A UPS cabinet's side walls stand on a thin floor sheet, and this stiffener supports the sheet from below between the front and rear castor mountings. With x from the cabinet's middle and y from its front, the wall stands at x 221 to 223 mm, the mountings leave y 200 to 580 free, the floor's skirt begins at x 258.5, and nothing may hang below the skirt's edge, 37 mm under the sheet; the other side is a mirror image. With three of its four battery modules the cabinet weighs 656 kg, and the fourth adds 1000 N; half of the whole rests on each 803 mm long wall, which makes (656 × 9.81 + 1000) / 2 / 803 = 4.6 N per millimetre; 1,600 stiffeners are needed a year, two for each cabinet.

Taken as a beam on its own ends, 370 mm long, the stiffener carries 4.6 × 370 = 1700 N, and 1700 × 370 / 8 = 79 N·m bends it. A flat strip of 60 × 3 mm has a section modulus of only 90 mm³ and would see 870 MPa. Folding 30 mm flanges down along both long edges raises that to about 1,350 mm³, and the stress falls to about 58 MPa.

So it is a plain channel of 3 mm S235, laser-cut, folded twice and coated with the welded frame. Its 60 mm web lies flat against the sheet for welding. Centred at x 205, it passes under the wall, with the outer flange 9 mm beside the wall's face. The flanges end 7 mm above the skirt's edge, and 5 mm stay free at each end to the castor mountings. The section is symmetrical, so one piece serves both sides.

CAD program (build123d, mm):

```python
"""Base channel. Origin: the middle of the web's upper face, at x 205 and y 390 in the cabinet; the flanges point down."""

from build123d import *

BASE_T = 3
CORNER_GAP = 0.5  # between the flanges of a folded corner
CHANNEL = (60, 370, 30)
CUT = Mode.SUBTRACT


def around(middle, length):
    return (middle - length / 2, middle + length / 2)


def flange(edge, out, up, t, high, length, wings=0, inner=1):
    """A square flange. edge: the middle of its outer corner; wings: how far its straight part outruns the bend at each end."""
    plane, outer = Plane(edge, x_dir=out, z_dir=Vector(out).cross(Vector(up))), (inner + 1) * t
    with BuildSketch(plane) as bend:
        with Locations((-outer, outer)):
            Circle(outer)
            Circle(inner * t, mode=CUT)
            Rectangle(outer, outer, align=(Align.MIN, Align.MAX), mode=Mode.INTERSECT)
    with BuildSketch(plane) as leg:
        with Locations((0, outer)):
            Rectangle(t, high - outer, align=(Align.MAX, Align.MIN))
    for outline, long in ((bend.sketch, length), (leg.sketch, length + 2 * wings)):
        extrude(outline.moved(Location(plane.z_dir * -long / 2)), long, dir=plane.z_dir)


def pan(plane, us, vs, t, lips, way=1, inset=0):
    """A sheet with its outer face on the plane, and flanges of the heights lips at us[0], us[1], vs[0], vs[1] (0: none).
    way: the side of the plane that it lies on; inset: how far the last two flanges end short of the corners."""
    up = plane.z_dir * way
    u0, u1, v0, v1 = (end + side * 2 * t * bool(lip) for end, side, lip in zip((*us, *vs), (1, -1, 1, -1), lips))
    u, v = (u0 + u1) / 2, (v0 + v1) / 2
    with BuildSketch(plane) as web:
        with Locations((u, v)):
            Rectangle(u1 - u0, v1 - v0)
    extrude(web.sketch, t, dir=up)
    shut = all(lips) and not inset
    for end, side, lip in zip(us, (-1, 1), lips[:2]):
        if lip:
            flange(plane.from_local_coords((end, v)), plane.x_dir * side, up, t, lip, v1 - v0, 2 * t * shut)
    for end, side, lip in zip(vs, (-1, 1), lips[2:]):
        if lip:
            length = us[1] - us[0] - 2 * inset if inset else u1 - u0
            flange(plane.from_local_coords((u, end)), plane.y_dir * side, up, t, lip, length, (t - CORNER_GAP) * shut)


wide, long, high = CHANNEL
with BuildPart() as channel:
    pan(Plane.XY, around(0, wide), around(0, long), BASE_T, (high, high, 0, 0), way=-1)

result = channel.part
```
